- Moves a boring spindle by hand, 7 mm a turn. 0.1 mm should be at least 10 mm of movement at the rim.
- Slides on a ground 30.015 mm shaft, between two stops 78 mm apart, with 28 mm of stroke.
- Released, it must turn freely, so that power feed can't swing it against a hand. Pushed in, it must drive a key: 8 wide, 25 long, standing 3 mm proud, from 1.5 to 26.5 mm beyond the released wheel's inner end.
- A spring of 45 mm outside diameter presses on that inner end with 18 to 40 N.
- The face of a 270 mm dial lies 62 mm beyond the inner end. Fingers need room there when the wheel is pushed in.
- Pull at the rim: 150 N. Largest diameter: 300 mm.
- Workshop use with oily hands; 20 a year.

Setting sets the size: with the rim's middle at 125 mm radius, 0.1 mm of feed is 2π x 125 / 70 = 11.2 mm of rim. The wheel is then 272 mm across.

Rim, three spokes and hub come in one sand casting of GJL-300, from a small pattern that 20 a year can bear. The rim is 22 mm round and the spokes 16, so both part at their middle plane. The hub tapers to both sides of it, from 60 mm.

That plane lies 35 mm from the inner end. Pushed in, the rim still clears the dial by 58 mm, enough for fingers.

The hub is 50 long, which leaves the 28 mm stroke. Its bore of 30.05 slides and turns on the shaft. The keyway runs right through and is 0.3 mm wide of the key, so it finds the key easily.

If one spoke took the whole pull, it would see 150 x 95 / 402 = 35 N/mm².

CAD program (build123d, mm):

```python
"""Handwheel."""

from build123d import *

PX = Vector(1, 0, 0)
KEY_W, KEY_TOP, KEY_ROOM = 8, 18, (0.02, 0.3)  # DIN 6885 in a 30 shaft, and what a hub's keyway is wider and deeper
HANDWHEEL_D = 272
HANDWHEEL_L = 50


def about(middle, width):
    return (middle - width / 2, middle + width / 2)


def length(span):
    return span[1] - span[0]


def at_x(axis, x):
    return Vector(x, *axis)


def block(x, y, z, radius=0, along=Axis.Z):
    (x0, x1), (y0, y1), (z0, z1) = sorted(x), sorted(y), sorted(z)
    solid = Solid.make_box(x1 - x0, y1 - y0, z1 - z0, Plane((x0, y0, z0)))
    return solid.fillet(radius, solid.edges().filter_by(along)) if radius else solid


def round_x(d, axis, span):
    return Solid.make_cylinder(d / 2, abs(length(span)), Plane(at_x(axis, min(span)), z_dir=PX))


def outline(points):
    return Face(Wire.make_polygon(points))


def spun(profile):
    """A solid of revolution about z from (radius, z) points."""
    return Solid.revolve(outline([(r, 0, z) for r, z in profile]), 360, Axis.Z)


def join(*solids):
    add(list(solids))


def cut(*solids):
    add(list(solids), mode=Mode.SUBTRACT)


def lead_ins(d, span, edge=0.5):
    """A bore with a chamfer at each mouth."""
    (low, high), r = span, d / 2
    return spun([(0, low), (r + edge, low), (r, low + edge), (r, high - edge), (r + edge, high), (0, high)])


def keyed_bore(span, d=30, key_w=KEY_W, key_top=KEY_TOP):
    return lead_ins(d, span), block((0, key_top + KEY_ROOM[1]), about(0, key_w + KEY_ROOM[0]), span)


HAND_BORE = 30.05
HANDWHEEL_KEYWAY = KEY_W + 0.3
SPOKE_Z = 35


def handwheel_casting():
    r = HANDWHEEL_D / 2 - 11
    with BuildPart() as wheel:
        join(spun([(0, 0), (29, 0), (30, SPOKE_Z), (29.5, HANDWHEEL_L), (0, HANDWHEEL_L)]))
        with Locations((0, 0, SPOKE_Z)):
            Torus(r, 11)
        join(*(Rot(0, 0, 60 + 120 * k) * round_x(16, (0, SPOKE_Z), (20, r)) for k in range(3)))
    return wheel.part


casting = handwheel_casting()
with BuildPart() as wheel:
    join(casting)
    cut(*keyed_bore((0, HANDWHEEL_L), HAND_BORE, HANDWHEEL_KEYWAY))

result = wheel.part
```
